A track's end wheel sits in a sliding carrier, which moves along a beam to tighten the track. This is the carrier for the left front and right rear wheels. Datum: the wheel's centre.

- The beam is 72 mm wide inside; its top's underside is 33 mm above the datum.
- The wheel is 130 mm across. Its bushes end 31.6 mm from the datum on each side.
- An M10 bolt comes from outboard. Its T-nut sits inboard: a tongue 36 x 11.7 mm, 7 mm high, enters through a slot in the beam's 4 mm flange and must not turn or bottom out.
- A tension screw pushes toward the beam's end, 53 mm outboard of the datum, so the carrier has to keep the wheel square.
- The track's guide horns pass 45 mm below the datum.
- The track loads the wheel with up to 3.1 kN.
- Wet, gritty surroundings; 1,200 a year.

The push is off centre, so squareness has to come from length. Two cheeks, 134 mm long and 40 mm high, slide between the beam's flanges. At 71.2 mm overall they have 0.8 mm of play, which lets the wheel skew by only 0.3°.

A 40 mm long web joins the cheeks, starting 66 mm from the axle, behind the wheel. It lies under the beam's top with 0.4 mm of play. Underneath, it would hang only 12 mm above the guide horns, in the way of what the track carries in.

The part is laser cut from 4 mm S235, bent twice and zinc plated. The outer cheek has a 10.5 mm hole for the bolt. The inner one has a 36.8 x 12.2 mm slot, which holds the T-nut's tongue. Flange and cheek together are 8 mm thick against the tongue's 7, so the nut's head squeezes them before the tongue reaches the bush.

CAD program (CadQuery, mm):

```python
"""Mirrored yoke. For the left front and right rear idlers, so that there too the web lies under the beam's top, away from the track.
The finished part is drawn upside down about the wheel's centre: X toward the beam's end, Y downward, Z outboard."""

import cadquery as cq

CLOSE = {8: 8.4, 10: 10.5}  # close clearance holes
BELT_T = 12
TREAD_H = 14
WHEEL_D = 130
AXLE_Z = TREAD_H + BELT_T + WHEEL_D / 2
PLATE_T = 4
BEAM_TOP = 128
BEAM_GAP = 72
PACK_W = BEAM_GAP - 0.8  # a wheel with its spacers or yoke goes freely into the painted beam, and its bolts draw the flanges in
YOKE_T, YOKE_H, YOKE_NOSE, YOKE_L, YOKE_WEB, YOKE_PLAY = 4, 40, 8, 106, 40, 0.4  # flange and cheek together are thicker than the T-nut's tongue is high
YOKE_TOP = BEAM_TOP - PLATE_T - YOKE_PLAY - AXLE_Z
T_NUT_L = 36
T_NUT_SLOT = 12.2


def make_idler_yoke():
    """Slides in the beam and keeps an idler square, so that the outer screw alone tensions the track. About the axle, with Z outboard."""
    side = PACK_W / 2
    inner = side - YOKE_T
    web = (
        cq.Workplane("YZ", origin=(-YOKE_L, 0, 0))
        .polyline([
            (0, -side), (YOKE_TOP, -side), (YOKE_TOP, side), (0, side),
            (0, inner), (YOKE_TOP - YOKE_T, inner), (YOKE_TOP - YOKE_T, -inner), (0, -inner),
        ])
        .close()
        .extrude(YOKE_WEB)
    )
    web = web.edges("|X").edges(">>Y[-2]").fillet(YOKE_T)  # inside of the bends
    web = web.edges("|X").edges(">Y").fillet(2 * YOKE_T)  # outside of the bends
    cheek = (
        cq.Workplane("XY", origin=(0, 0, -side))
        .moveTo(-YOKE_L, -YOKE_H / 2)
        .lineTo(YOKE_NOSE, -YOKE_H / 2)
        .threePointArc((YOKE_NOSE + YOKE_H / 2, 0), (YOKE_NOSE, YOKE_H / 2))
        .lineTo(-YOKE_L, YOKE_H / 2)
        .close()
        .moveTo(0, 0)
        .circle(CLOSE[10] / 2)
        .extrude(YOKE_T)
    )
    tongue = cq.Workplane("XY", origin=(0, 0, -side)).box(
        T_NUT_L + 2 * YOKE_PLAY, T_NUT_SLOT, side, centered=(True, True, False)
    )
    return (
        web.union(cheek)
        .union(cheek.translate((0, 0, PACK_W - YOKE_T)))
        .cut(tongue)  # takes the T-nut's tongue
    )


result = make_idler_yoke().mirror("XZ")
```
